A toy gantry crane of about 320 g stands on two of these, one under each leg; 40,000 are needed a year. Taking the middle of the top face as datum, 16 mm above the table, two M4 screws come down through that face 20 mm either side along the crane's depth, and their tips end 5 mm below it. The leg's plane stands 9 mm from the screw line, towards the crane's middle, and brings down up to 5 N. To stand on a 10° slope, the crane must touch the table at least 24 mm either side of the datum along its depth. Children handle the piece, and it should take M4 screws on a 10 mm grid for other models.

The foot must put its contact far out in depth and leave room for nuts underneath. A channel of 0.8 mm DC01 does both: it is stamped and bent in a progressive die, and its two flanges are the standing edges. It is 50 mm deep, 41 mm across and 16 mm high.

The leg's load falls 9 mm inside the screw line, and the flange stands 20.5 mm out, so the load stays within the foot. The flanges' corners have a radius of only 0.8 mm, which leaves contact to 24.2 mm. A 2 mm radius would end it at 23 mm, short of what the slope asks.

The top has 3 x 5 holes of 4.3 mm on the grid. Each flange has five more, 5 mm above the table.

CAD program (OpenSCAD, mm):

```openscad
// Foot, drawn upside down: the origin is the middle of its top face, +Z points down to the table, and X runs along the crane's depth.

$fn = 96;

PITCH = 10;
EDGE = PITCH / 2;  // last hole to the end of a strip or plate
HOLE = 4.3;  // passes M4 screws and 4 mm shafts
PLATE = 0.8;
BEND_R = 0.8;
CHANNEL_W = 41;
CHANNEL_H = 16;
FLANGE_HOLE = CHANNEL_H - EDGE;
FOOT_HOLES = 5;
FOOT_CORNER_R = 0.8;  // less than the kit's other corners, so that the crane stands on a slope of 10 degrees
eps = 0.01;

// Places of count holes on the grid, about their middle.
function row(count) = [for (k = [0 : count - 1]) (k - (count - 1) / 2) * PITCH];

// A rectangle standing on y = 0, its two lower corners rounded.
module trough(width, height, r) {
    hull() {
        for (side = [-1, 1])
            translate([side * (width / 2 - r), r])
                circle(r);
        translate([-width / 2, r])
            square([width, height - r]);
    }
}

// A U, its back on y = 0.
module u_section(width, height, thickness) {
    difference() {
        trough(width, height, BEND_R + thickness);
        translate([0, thickness])
            trough(width - 2 * thickness, height, BEND_R);
    }
}

// The foot from the side: rounded flange corners and the row of flange holes.
module side_outline(holes, corner) {
    length = holes * PITCH;
    difference() {
        hull() {
            for (side = [-1, 1])
                translate([side * (length / 2 - corner), CHANNEL_H - corner])
                    circle(corner);
            translate([-length / 2, -eps])
                square([length, CHANNEL_H - corner + eps]);
        }
        for (x = row(holes))
            translate([x, FLANGE_HOLE])
                circle(d = HOLE);
    }
}

module foot(holes, corner) {
    difference() {
        intersection() {
            rotate([90, 0, 90])
                linear_extrude(holes * PITCH + 2 * eps, center = true)
                    u_section(CHANNEL_W, CHANNEL_H + eps, PLATE);
            rotate([90, 0, 0])
                linear_extrude(CHANNEL_W + 2 * eps, center = true)
                    side_outline(holes, corner);
        }
        for (x = row(holes), y = row(3))
            translate([x, y, -eps])
                cylinder(d = HOLE, h = PLATE + 2 * eps);
    }
}

foot(FOOT_HOLES, FOOT_CORNER_R);
```
